At the head of a lamp tower, four M6 screws run down through an upper plate, across an open space and through a fan plate into tie bars. Something must carry the clamping force across that space at each screw.

- The plates' facing surfaces are 67.5 mm apart.
- The screws stand 50 mm from the tower's axis. Their holes in the plates are 6.6 mm.
- A square fan, 80 mm wide, sits on the axis with a flat side toward each screw.
- Each screw is tightened to 3,750 N.
- Lamp leads will be tied to the part, so it must not cut them.
- Warm air and some UV-C from the lamps' ends reach it.
- Needed: four for each tower, 800 a year. All four must be equally long, or the upper plate tilts.

The force is a pure squeeze along the screw, so a plain tube round it is enough. I saw it from aluminium tube, 16 mm outside and 7 mm inside, to 67.5 mm.

The fan's side is 40 mm from the axis and the screw 50 mm. A radius of 8 mm leaves 2 mm between them. The 7 mm bore lets the M6 screw pass freely.

The ring has 163 mm² of metal, so 3,750 N presses with 23 MPa, on the tube as on the plates. Neither will creep or dent, and the clamp stays tight.

Cutting all pieces against one stop keeps them equal. Tumbling then takes the burrs off, for the sake of the leads, and the round outside gives a cable tie a smooth seat.

The model, in build123d:

```python
"""Top spacer."""

from build123d import *

UP = (Align.CENTER, Align.CENTER, Align.MIN)
COLUMN_TOP = 1444
CAP_WALL = 1.5
RIM_Z = 1520
CLAMP_T = 10
UPPER_Z = RIM_Z + CAP_WALL
FAN_Z = COLUMN_TOP + CLAMP_T


def rod(diameter, start, end, mode=Mode.ADD):
    """A cylinder along z in the open part."""
    with Locations((0, 0, start)):
        Cylinder(diameter / 2, end - start, align=UP, mode=mode)


def bore(diameter, start, end):
    rod(diameter, start, end, Mode.SUBTRACT)


def tube(outer, inner, length):
    with BuildPart() as part:
        rod(outer, 0, length)
        bore(inner, 0, length)
    return part.part


TOP_SPACER = UPPER_Z - FAN_Z
SPACER = (16, 7)

result = tube(*SPACER, TOP_SPACER)
```
